An encoder's spindle has to follow a motor shaft at up to 3000 r/min without backlash, although the two may lie up to 0.4 mm out of line. The shaft ends in a tang 5 mm wide across its 12 mm diameter, and the spindle, 8 mm in diameter, in one 3 mm wide, at right angles to the first; both are 3.5 mm long and stand 0.75 mm off the axis, with 15.3 mm between their tips. The joint must go together at one angle only, carries the drag of two small bearings and what it takes to speed up the spindle and its glass disc, some 20 N mm in all when the unloaded motor starts at its peak torque, and works near 95 °C. A bore of at least 33 mm surrounds it, and 20,000 are needed a year.

This is an Oldham disc: each tang slides in a pocket of its own, and the pockets lie crosswise on the two sides of a web. PPS with 40% glass stays stiff at 95 °C, and moulding forms both pockets with the web as parting line.

Each pocket has a fixed rail, and end walls that leave the tang 0.4 mm of travel each way. Opposite the rail stands a spring finger, 6 mm wide and 1 mm thick. It is moulded 0.15 mm too close, so the tang bends it back and is held with about 10 N. That removes the backlash and follows wear. On a lever of 3.9 mm, half the length of the spindle's tang, 10 N hold the tang flat on its rail up to 39 N mm, and up to some 26 N mm at 95 °C, where the plastic keeps about two thirds of its stiffness; the hardest start asks for 20.

The rail is placed for the tang's offset. Half a turn out, a tang enters only if the loose disc moves 1.5 mm aside. The end walls of the other pocket allow 0.4 mm, so the other tang fouls them by 1.1 mm and the joint can't close.

The part is 21.5 mm long, which leaves 0.4 mm of float at each end. Flared mouths lead the tangs in.

CAD program (build123d, mm):

```python
"""Coupling disc. The shaft's pocket lies under the web, and the spindle's above it and across."""

from math import radians, tan
from build123d import *

SPINDLE_BEARING = (8, 16, 5)
TAIL_D = 12
SHAFT_TANG, SPINDLE_TANG, TANG_L, TANG_OFFSET, TANG_TRAVEL = 5, 3, 3.5, 0.75, 0.4
COUPLING_D = 18
COUPLING_WALL = 1.5
COUPLING_H = 10
COUPLING_LEAD = (0.5, 1)
FINGER_W, FINGER_T, FINGER_GRIP = 6, 1, 0.15  # a finger holds each tang against its rail with 10 N, and follows heat and wear
ON_FLOOR = (Align.CENTER, Align.CENTER, Align.MIN)


def lean(height, angle):
    return height * tan(radians(angle))


def outline(*corners, plane=Plane.XY):
    """A closed sketch through corners; a third number rounds that corner."""
    clockwise = sum(a[0] * b[1] - a[1] * b[0] for a, b in zip(corners, corners[1:] + corners[:1])) < 0
    with BuildSketch() as sketch:
        with BuildLine():
            Polyline(*[c[:2] for c in corners[::-1 if clockwise else 1]], close=True)
        make_face()
        for corner in (c for c in corners if len(c) > 2):
            fillet(sketch.vertices().sort_by_distance((*corner[:2], 0))[0], corner[2])
    return plane * sketch.face()


def tang_pocket(width, length):
    """On z = 0, for a tang along y: a rail and two end walls in one, and a finger that is drawn as moulded, before the tang bends it back."""
    rail, finger, end = TANG_OFFSET - width / 2, TANG_OFFSET + width / 2 - FINGER_GRIP, length / 2 + TANG_TRAVEL
    (wide, deep), h, seat, draft = COUPLING_LEAD, COUPLING_H, COUPLING_H - TANG_L, lean(COUPLING_H, 0.6)
    with BuildPart() as pocket:
        extrude(outline((rail - COUPLING_WALL, -end - COUPLING_WALL, COUPLING_WALL), (finger, -end - COUPLING_WALL), (finger, end + COUPLING_WALL), (rail - COUPLING_WALL, end + COUPLING_WALL, COUPLING_WALL)), h, taper=0.6)
        for z, out in ((0, -draft), (seat, 0), (h - deep, 0), (h, wide)):
            with BuildSketch(Plane.XY.offset(z)):
                with Locations((rail - out, 0)):
                    Rectangle(COUPLING_D, 2 * (end + out), align=(Align.MIN, Align.CENTER))
        loft(ruled=True, mode=Mode.SUBTRACT)
        blade = [(finger - draft, 0), (finger, seat), (finger, h - deep), (finger + 0.4, h), (finger + FINGER_T - draft, h), (finger + FINGER_T, 0)]
        extrude(outline(*blade, plane=Plane.XZ), FINGER_W / 2, both=True)
    return pocket.part


for_shaft, for_spindle = tang_pocket(SHAFT_TANG, TAIL_D), tang_pocket(SPINDLE_TANG, SPINDLE_BEARING[0])
with BuildPart() as coupling:
    Cylinder(COUPLING_D / 2, COUPLING_WALL, align=ON_FLOOR)
    with Locations(Rot(180, 0, 0)):
        add(for_shaft)
    with Locations(Location((0, 0, COUPLING_WALL), 90)):
        add(for_spindle)

result = coupling.part
```
